This flat part lies in the mid-plane of a side rotor's hollow ring, keeps the throat round to hold a 3.5 mm blade gap, and is turned over for the other side; four a year. In mm from the craft's centre, the 0.8 mm skin follows tangent circles (x,y,r), negative ones hollow: (0,−1420,440), (394,−915,−120), (372,−335,−66), (726,4,424), (1024,482,22), (0,1250,−800), the part ending at y = −880 and, against its twin, at x = 0, with an open bay inside x = 215 up to y = 412. It meets a liner of radius 334.3 about (720,0); just outside the liner, at 203°, the 3 × 24 tab of a speed controller's hanger; 3 mm ribs about (726,4) at 12, −15, −40, −65, −90 and −115°, lapped from radius 386 outward; 24 mm tabs along y at (338,−100), (338,110), (338,280) and along x at (234,−800), (234,−160); M4 screws at (260,−135), (298,60), (337,338), and in pairs along y, 35 apart at (300,−14), (300,385), (760,385), 25 apart at (1080,−14).

The part has to be stiff in its own plane, light, and accurate in dozens of places. Birch plywood, 3 mm thick, glues well to the skins and ribs, and a laser cuts outline, slots and holes in one setting, so the part works as its own jig.

The throat is cut to 334.45 mm radius, 0.15 mm over the liner. Slots are 3.2 mm wide for 3 mm ribs and tabs, and the M4 holes are 4.5 mm.

Weight comes out through windows. Those in the ring are 50 mm wide and leave at least 11 mm of wood beside the throat and about 17 mm at the skin. They stop about 18 mm short of each rib's middle, so every rib crosses solid wood. The outer edge is sanded to the skin as formed.

One window is kept short for a clamp. The 78 × 70 mm one at (272,−85) ends at y = −50, which leaves 16 mm of wood beside the hole for the clamp screw at (300,−31.5). Run 20 mm further, up to y = −30, it would take in that screw by 1.5 mm and leave the clamp hanging on its other one.

The part in FreeCAD (millimetres):

```python
"""Wing former."""

import math
import FreeCAD as App
import Part
from FreeCAD import Vector

SIDE_X, NOSE_Y = 720, -1400  # rotor axes
HOLE = {3: 3.4, 4: 4.5, 5: 5.5, 8: 9}  # clearance holes
BOND = 0.15  # glue line
SKIN = 0.8
THROAT_R, LINER = 333.5, 0.8
DUCT_R = THROAT_R + LINER + BOND
FORMER_SEAM_Y = -880
NOSE_RING, SIDE_RING = (0, -1420), (726, 4)
RIM = [(*NOSE_RING, 440), (394, -915, -120), (372, -335, -66), (*SIDE_RING, 424), (1024, 482, 22), (0, 1250, -800)]
PANEL_SCREWS = [(260, -135), (298, 60), (337, 338)]
PLATE = 3  # plywood, and the ABS of the frames
SPAR_D = 25
STRUT_D = 16
STRUT_RUN = 385  # from a rotor axis to the spar behind it
TUBE_Y = -14  # each cross tube passes whole ahead of its mast
SPAR_CLAMP, TUBE_CLAMP = (SPAR_D, 48, 16, 35), (STRUT_D, 36, 11, 25)  # tube, width, depth below the tube's axis, screw pitch
TUBE_CLAMP_R, WING_CLAMPS = 360, [(300, TUBE_Y), (300, STRUT_RUN), (760, STRUT_RUN)]
BAY_X, BAY_Y = 215, (-905, 412)  # the open middle between the formers
SIDE_RIBS = (-15, -40, -65, -90, -115)
RIB_LAP = 386
CLAMP_RIB = 12  # one more rib stands behind each side ring's outer tube clamp
TAB, TAB_PLAY = 24, 0.2
ROOT_RIB_X = 338
ROOT_TABS = (-100, 110, 280)
BULKHEAD_TAB_X = 234
BULKHEAD_Y = (-800, -160)
ESC_ANGLES = (-23, 203, 54)
FAR = 2500
ROTORS = [(-SIDE_X, 0), (SIDE_X, 0), (0, NOSE_Y)]


def place(x, y, angle=0):
    return App.Placement(Vector(x, y, 0), App.Rotation(Vector(0, 0, 1), angle))


def both(half):
    """The circles of a whole outline, anticlockwise, from those of its right half."""
    return half + [(-x, y, r) for x, y, r in reversed(half) if x]


def belt(circles, inset=0.0):
    """The closed outline of arcs and tangents round the circles, moved in by inset."""
    ways = [math.atan2(b[1] - a[1], b[0] - a[0]) - math.acos((a[2] - b[2]) / math.dist(a[:2], b[:2])) for a, b in zip(circles, circles[1:] + circles[:1])]
    on = lambda c, way: Vector(c[0] + (c[2] - inset) * math.cos(way), c[1] + (c[2] - inset) * math.sin(way), 0)
    edges = []
    for k, c in enumerate(circles):
        turn = (ways[k] - ways[k - 1]) % math.tau - math.tau * (c[2] < 0)
        edges.append(Part.Arc(on(c, ways[k - 1]), on(c, ways[k - 1] + turn / 2), on(c, ways[k])).toShape())
        edges.append(Part.LineSegment(on(c, ways[k]), on(circles[(k + 1) % len(circles)], ways[k])).toShape())
    return Part.Wire(edges)


def region(x0=-FAR, x1=FAR, y0=-FAR, y1=FAR, z0=-FAR, z1=FAR):
    return Part.makeBox(x1 - x0, y1 - y0, z1 - z0, Vector(x0, y0, z0))


def disc(radius):
    return Part.Face(Part.Wire(Part.makeCircle(radius)))


def rectangle(width, length):
    return Part.makePlane(width, length, Vector(-width / 2, -length / 2, 0))


def rounded_rectangle(x, y, width, length, radius):
    dx, dy = width / 2 - radius, length / 2 - radius
    return Part.Face(belt([(x + i * dx, y + j * dy, radius) for i, j in ((-1, -1), (1, -1), (1, 1), (-1, 1))]))


SLOT = PLATE + TAB_PLAY
SIDE_RIB_AT = [place(*SIDE_RING, a) for a in (CLAMP_RIB, *SIDE_RIBS)]
WING_WINDOWS = [(272, -85, 78, 70), (255, 60, 44, 120), (300, 190, 40, 140), (280, 318, 66, 62), (292, -215, 60, 60), (255, -400, 36, 220), (251, -650, 30, 220)]  # x, y, width, length


def former_outline():
    """The room inside the upper skins' skirts; each former's edge is sanded to its skin as formed."""
    return Part.Face(belt(both(RIM), SKIN + BOND / 2))


def ring_window(centre, radius, width, first, last):
    start, end = min(first, last) + 6.5, max(first, last) - 6.5
    polar = lambda r, a: Vector(r * math.cos(math.radians(a)), r * math.sin(math.radians(a)), 0)
    c = Vector(*centre, 0)
    inner, outer = radius - width / 2, radius + width / 2
    a, b = c + polar(outer, start), c + polar(outer, end)
    d, e = c + polar(inner, end), c + polar(inner, start)
    return Part.Face(Part.Wire([
        Part.Arc(a, c + polar(outer, (start + end) / 2), b).toShape(),
        Part.Arc(b, c + polar(radius, end) + polar(width / 2, end + 90), d).toShape(),
        Part.Arc(d, c + polar(inner, (start + end) / 2), e).toShape(),
        Part.Arc(e, c + polar(radius, start) + polar(width / 2, start - 90), a).toShape(),
    ]))


def clamp_holes(places, clamp):
    return [(x, y + s * clamp[3] / 2) for x, y in places for s in (-1, 1)]


def hanger_notch(k):
    """In a former's throat, for the tab of a speed controller's hanger."""
    at = place(*ROTORS[k], ESC_ANGLES[k]) * place(DUCT_R, 0)
    return rectangle(2 * PLATE + TAB_PLAY, TAB + TAB_PLAY).transformed(at.toMatrix())


blank = former_outline().translated(Vector(0, 0, -PLATE / 2)).extrude(Vector(0, 0, PLATE))
blank = blank.common(region(x0=BOND / 2, y0=FORMER_SEAM_Y + BOND / 2))

# the circle of the throat starts within the hanger's notch
cuts = [disc(DUCT_R).transformed(place(SIDE_X, 0, ESC_ANGLES[1]).toMatrix())]
cuts.append(rounded_rectangle(0, BAY_Y[1] - FAR / 2, 2 * BAY_X, FAR, 20))
for x, y, width, length in WING_WINDOWS:
    cuts.append(rounded_rectangle(x, y, width, length, 12))
cuts += [ring_window(SIDE_RING, 381, 50, a, b) for a, b in zip((*SIDE_RIBS, -140), (*SIDE_RIBS[1:], -165))]
around = (SIDE_X, 0, -DUCT_R - 20)
cuts.append(Part.Face(belt([(1105, 110, 10), (1005, 455, 22), (810, 446, 22), (805, 370, 15), around])))
cuts.append(Part.Face(belt([(715, 380, 15), (708, 440, 22), (378, 425, 22), (368, 120, 10), around])))
for at in SIDE_RIB_AT:
    cuts.append(rectangle(100, SLOT).transformed((at * place(RIB_LAP + 50, 0)).toMatrix()))
for y in ROOT_TABS:
    cuts.append(rectangle(SLOT, TAB + TAB_PLAY).translated(Vector(ROOT_RIB_X, y, 0)))
for y in BULKHEAD_Y:
    cuts.append(rectangle(TAB + TAB_PLAY, SLOT).translated(Vector(BULKHEAD_TAB_X, y, 0)))
for x, y in [*PANEL_SCREWS, *clamp_holes(WING_CLAMPS, SPAR_CLAMP), *clamp_holes([(SIDE_X + TUBE_CLAMP_R, TUBE_Y)], TUBE_CLAMP)]:
    cuts.append(disc(HOLE[4] / 2).translated(Vector(x, y, 0)))
cuts.append(hanger_notch(1))

result = blank.cut([face.translated(Vector(0, 0, -PLATE)).extrude(Vector(0, 0, 2 * PLATE)) for face in cuts])
Part.show(result)
```
